A robot vacuum needs a metallic-looking ring, 100,000 a year, that closes the gap between its top panel and its sides. Measured from the floor under the robot's centre (x rearwards, z up), the panel's flange has its top at z 87.4 and its edge, which must be hidden, at x 133 and −163 and at y ±137. The body's shoulder lies at z 70 at the sides and rear, but forward of x −22 it climbs, to z 78.4 at x −92. In front, a bumper with its top at z 79 and its rear ends at x −101 slides 3 mm rearwards underneath, with 11 mm turrets at (−109, ±139.7) that rise to z 90. The shell offers five sockets of 7.6 mm bore at (−75, ±130), (60, ±129) and (140, 0), with 2.4 mm floors at z 80 and 4 mm holes for screws from inside. Nothing may rise above z 97 or reach beyond 170 mm at the sides and rear. Furniture will scrape it.

The ring has to fall from the panel to a shoulder that is low at the back and high over the moving bumper, so its width and its lower edge change all the way round. It is about 38 mm wide at the tail and 11 mm at the nose, and the lower edge climbs from z 70.3 to z 82, which leaves 3 mm above the bumper at the nose, but only about 0.3 mm over its rear ends when it is pushed in. Mouldings of this size can vary by as much, and the bumper would then rub, so the lower edge must be drawn 0.5 mm higher there, which leaves about 0.8 mm. Such a surface suits injection moulding, and ABS takes paint well; a thin silver coat gives the metallic look. Furniture would scrape through that coat alone, so it needs a hard clear lacquer on top, and the ABS beneath is to be coloured grey.

The wall is about 3 mm. The inner edge, at x 131 and −162 and y ±135, just overlaps the panel's flange. Five bosses, 6.4 mm across, hang down to z 80 and stand on the socket floors. Their blind pilots take 2.9 mm thread-forming screws from below, so no fastening shows. The parting line has to follow the ring's inner and outer edges, which makes the tool costlier but keeps the visible face free of a seam.

CAD program (CadQuery, mm):

```python
"""Silver rim."""

from math import atan2, cos, degrees, radians, sin, tan
import cadquery as cq

DRAFT = 0.6
BOSS = 6.4
PILOT = 2.3
PILOT_DEPTH = 8
RIM_INNER = [(131, 0, 93.5), (125, 43, 93.5), (106, 82, 93.5), (76, 112, 93.5), (38, 130, 93.5), (-3, 135, 93.5), (-43, 130, 93), (-81, 120, 92.5),
             (-112, 107, 92), (-137, 93, 91.5), (-153, 80, 91), (-161, 62, 91), (-162, 33, 91), (-162, 0, 91)]
RIM_OUTER = [(169, 0, 70.3), (161.5, 53.5, 70.3), (138, 102, 70.3), (102, 138, 70.3), (53.5, 161.5, 70.3), (0, 169, 70.3), (-48, 162, 73.6), (-89, 142, 78.6),
             (-120, 124, 80), (-146, 107, 81), (-164, 89, 82), (-172, 65, 82), (-173, 34, 82), (-173, 0, 82)]
RIM_WALL, RIM_LEAN = 3, 0.1
RIM_SCREWS = [(-75, 130, 88.8), (-75, -130, 88.8), (60, 129, 90), (60, -129, 90), (140, 0, 90)]  # x, y, root of the boss
RIM_SEAT = 80


def polar(centre, radius, angle):
    return centre[0] + radius * cos(radians(angle)), centre[1] + radius * sin(radians(angle))


def bearing_to(a, b):
    return degrees(atan2(b[1] - a[1], b[0] - a[0]))


def drafted(d, at, height, draft=DRAFT):
    """A round prism of true size at its foot that narrows upward; a negative draft widens it."""
    return cq.Solid.makeCone(d / 2, d / 2 - height * tan(radians(draft)), height, cq.Vector(*at))


def ring(half, inset=0, lift=0):
    """A smooth closed curve through a half outline and its mirror image."""
    points = [*half, *[(x, -y, z) for x, y, z in half[-2:0:-1]]]
    moved = []
    for before, p, after in zip(points[-1:] + points, points, points[1:] + points[:1]):
        moved.append(cq.Vector(*polar(p, inset, bearing_to(before, after) + 90), p[2] + lift))
    return cq.Wire.assembleEdges([cq.Edge.makeSpline(moved, periodic=True, parameters=list(range(len(moved) + 1)))])


def between(out, down):
    """The half outline that lies so far from the rim's inner edge to its outer one, and so far down."""
    return [(a[0] + (b[0] - a[0]) * out, a[1] + (b[1] - a[1]) * out, a[2] + (b[2] - a[2]) * down) for a, b in zip(RIM_INNER, RIM_OUTER)]


def skin(rings):
    """The open surface through a row of rings, without end caps."""
    return [face for face in cq.Solid.makeLoft(rings).Faces() if face.geomType() != "PLANE"]


def rim_band():
    top = [ring(RIM_INNER), ring(between(0.58, 0.32)), ring(RIM_OUTER, lift=1.2)]
    under = [ring(RIM_INNER, RIM_LEAN, lift=-RIM_WALL), ring(between(0.58, 0.32), 1.5, lift=-2.6), ring(RIM_OUTER, 2.2)]
    foot = ring(RIM_OUTER)
    skins = [top, under, [top[0], under[0]], [top[2], foot], [foot, under[2]]]
    return cq.Solid.makeSolid(cq.Shell.makeShell([face for rings in skins for face in skin(rings)])).fix()


rim = cq.Workplane(obj=rim_band())

# Screw bosses that hang from root to seat, cored up to the floor
for x, y, root in RIM_SCREWS:
    seat = (x, y, RIM_SEAT)
    depth = min(root - 1 - RIM_SEAT, PILOT_DEPTH)
    rim = rim.union(cq.Workplane(obj=drafted(BOSS, seat, root + 0.5 - RIM_SEAT, -DRAFT)))
    rim = rim.cut(cq.Workplane(obj=drafted(PILOT + 0.1, seat, depth, 1)))

result = rim
```
